A hand lever presses the head of a pipettor down. On each side, one of these holds the lever's rear end to the foot and swings as the lever turns.

Datum: lower pin axis, lever down.

- Upper pin axis: 138.1 mm above and 13.9 mm behind. It swings back to 28 mm behind.
- Both pins run in plastic bushes, 10 mm outside, with a 15 mm flange on the inner side. Beyond the flange the lower bush is 6.5 mm long, the upper one 4.5 mm.
- At the upper pin a nylon washer, 16 mm outside, presses on the outer face with 350 N. Its friction holds the head at any height. The stack allows 6 mm between flange and washer.
- A mast stands 14 mm in front of the lower axis.
- Pull: 480 N on the head less 120 N from the hand = 360 N, possibly all on one side.
- Ethanol wiping, 4 to 40 °C.
- 400 a year.

The link is a straight bar with two eyes, and it mostly carries pull. I cut it by laser from 6 mm plate, which fills the space in the stack. The eyes are drilled and reamed to 10 mm in a jig, because the bushes are pressed in and both links must match. Their centres are 138.8 mm apart, from √(138.1² + 13.9²).

The width is 16 mm, so the rounded end backs the whole nylon washer. That leaves 3 mm round each bush and 6 mm to the mast.

Strength is ample. The weakest section, across an eye, is (16 - 10) x 6 = 36 mm², and 360 N gives 10 MPa. 6061-T6 yields at about 275 MPa.

The upper bush ends 1.5 mm inside the outer face, so the washer rubs only on the anodised link and the friction stays even. The lower bush stands 0.5 mm proud and keeps the link away from its screw's head.

The part in OpenSCAD (millimetres):

```openscad
// Link, lying flat along x. Its origin is midway between the eyes, at half thickness; the lower pin's eye is at -x.

$fn = 96;

DECK_RAIL_TOP = 14;
DECK_T = 16;
PAD_H = 3;
DECK_TOP = PAD_H + DECK_T;
NEST_Y = -16;
RAIL_Y = 56;
SEAT_DEEP = 1;
FOOT_Z = DECK_TOP - SEAT_DEEP + DECK_RAIL_TOP;
HEAD_BACK = 43;
HEAD_Z = 69;
COLUMN_Y = NEST_Y + HEAD_BACK;
BUSH_D = 10;
PIVOT_Y = 20;
PIVOT_Z = 59;
LINK_Y = 33;
ARM_T = 6;
ARM_REAR = 70;
ARM_ANGLE = 37;
LINK_W = 16;
ARM_WAY = [cos(ARM_ANGLE), sin(ARM_ANGLE)];
REAR = ARM_WAY * ARM_REAR;
PIVOT = [COLUMN_Y + PIVOT_Y, HEAD_Z + PIVOT_Z];
HEEL = [RAIL_Y + LINK_Y, FOOT_Z];
TIE = PIVOT + REAR;
LINK_L = norm(TIE - HEEL);

module at_ends() {
    for (x = [-LINK_L / 2, LINK_L / 2])
        translate([x, 0]) children();
}

module link() {
    linear_extrude(height = ARM_T, center = true)
        difference() {
            hull() at_ends() circle(d = LINK_W);
            at_ends() circle(d = BUSH_D);
        }
}

link();
```
